We need the plate that holds a 76 x 26 x 1 mm slide in a microscope. Take the light axis as origin, x toward the user, and z = 0 on the carriage's seat.

The carriage's seat spans x −91 to −36 and y ±36. Four M4 screws come up through it at x −80 and −46, y ±30, and enter up to 5 mm. The slide must lie at z = 10. Under it the condenser rises on the axis: 37 mm across up to z 0.5, then tapering to 20 mm at z 9.5. It also slides down 12 mm.

A 500 g object may be left anywhere, even at the front edge. Users rest fingers there, push slides about, and wipe it daily with 70% ethanol. Keep within x −91 to 70 and y ±70; the plate rises past the arm, whose face stands at x −91.2. We build 20,000 a year.

The slide needs a flat, stiff top 10 mm above the carriage, yet the plate is lifted at every focus move, so it should be light. I choose die-cast aluminium: a 3 mm skin on ribs, painted black. A solid milled plate would weigh about twice as much.

The plate is 153.5 x 124 mm. Ribs are 2.2 mm at their free edge and thicken at 3 degrees so that the casting leaves the die. Both faces are cast 0.4 mm proud and milled, which makes slide and seat parallel.

The middle pocket between the ribs is about 46 x 58 mm, so the 37 mm condenser can enter from below. The skin above it has a 28 mm opening, where the condenser has already tapered to 25 mm.

500 g at the front edge acts 109 mm ahead of the front screws: 5 x 109 = 545 N mm. Four bosses, about 9 mm across, take M4 threads 6.5 mm deep without piercing the top. Seven small holes are drilled from above.

The part in CadQuery (millimetres):

```python
"""Stage."""

from itertools import pairwise, product
from math import radians, tan
import cadquery as cq

STOCK = 0.4  # left on a casting where it is machined
COARSE_PITCH = {2: 0.4, 2.5: 0.45, 3: 0.5, 4: 0.7, 6: 1}
SIDES = (-1, 1)

STAGE_T = 10

STAGE_X, STAGE_HALF, STAGE_OPENING = (-90.5, 63), 62, 28
STAGE_RIBS = ((-88.7, -63, -24, 24, 43, 61.2), (-60.2, -45, -30, 30, 45, 60.2))
STAGE_SCREWS = [(x, s * 30) for x in (-80, -46) for s in SIDES]


def pad(x, y, z, angle, radius):
    """A block between limits, narrowing from z[0] toward z[1]."""
    outline = cq.Sketch().rect(x[1] - x[0], y[1] - y[0]).vertices().fillet(radius)
    return (
        cq.Workplane("XY", origin=(sum(x) / 2, sum(y) / 2, z[0]))
        .placeSketch(outline)
        .extrude(z[1] - z[0], taper=angle)
    )


def turned(places, profile):
    """The profile of (radius, z), turned about a vertical axis at each place."""
    solid = cq.Workplane("XZ").polyline(profile).close().revolve(360, (0, 0, 0), (0, 1, 0)).val()
    return cq.Workplane("XY").pushPoints(places).eachpoint(lambda loc: solid.moved(loc))


def drilled(places, d, depth):
    """What the drill takes out from the top."""
    z = STAGE_T - depth
    tip = z - 0.3 * d
    return turned(places, [(0, STAGE_T + 0.5), (d / 2, STAGE_T + 0.5), (d / 2, z), (0.05, tip), (0, tip)])


def tapped(places, size, depth):
    """What drill and tap take out from below."""
    pitch = COARSE_PITCH[size]
    d, drill_depth = size - pitch, depth + 2 * pitch
    tip = drill_depth + 0.3 * d
    return turned(
        places,
        [(0, -0.5), (size / 2, -0.5), (size / 2, depth), (d / 2, depth), (d / 2, drill_depth), (0.05, tip), (0, tip)],
    )


# casting
stage = pad(STAGE_X, (-STAGE_HALF, STAGE_HALF), (-STOCK, STAGE_T + STOCK), 1.5, 2.5)
stage = stage.faces(">Z").edges().chamfer(1.2)
for (x0, x1), (y0, y1) in product(pairwise(STAGE_RIBS[0]), pairwise(STAGE_RIBS[1])):
    stage = stage.cut(pad((x0 + 1.1, x1 - 1.1), (y0 + 1.1, y1 - 1.1), (-STOCK, STAGE_T - 3), 3, 2))

# screw bosses, narrowing downward
boss_r = 9.5 / 2
boss_end_r = boss_r - (STAGE_T - 3 + STOCK) * tan(radians(3))
stage = stage.union(
    turned(STAGE_SCREWS, [(0, -STOCK), (boss_end_r, -STOCK), (boss_r, STAGE_T - 3), (0, STAGE_T - 3)])
)

# machining
stage = (
    stage.intersect(cq.Workplane("XY").box(200, 200, STAGE_T, centered=(True, True, False)))
    .cut(cq.Workplane("XY").circle(STAGE_OPENING / 2).extrude(STAGE_T))
    .cut(drilled([*((a * 35, b * 35) for a in SIDES for b in SIDES), (-52.5, 0)], 3.2, 4))
    .cut(drilled([(-48.5, s * 16) for s in SIDES], 2.5, 4))
    .cut(tapped(STAGE_SCREWS, 4, 6.5))
)

result = stage
```
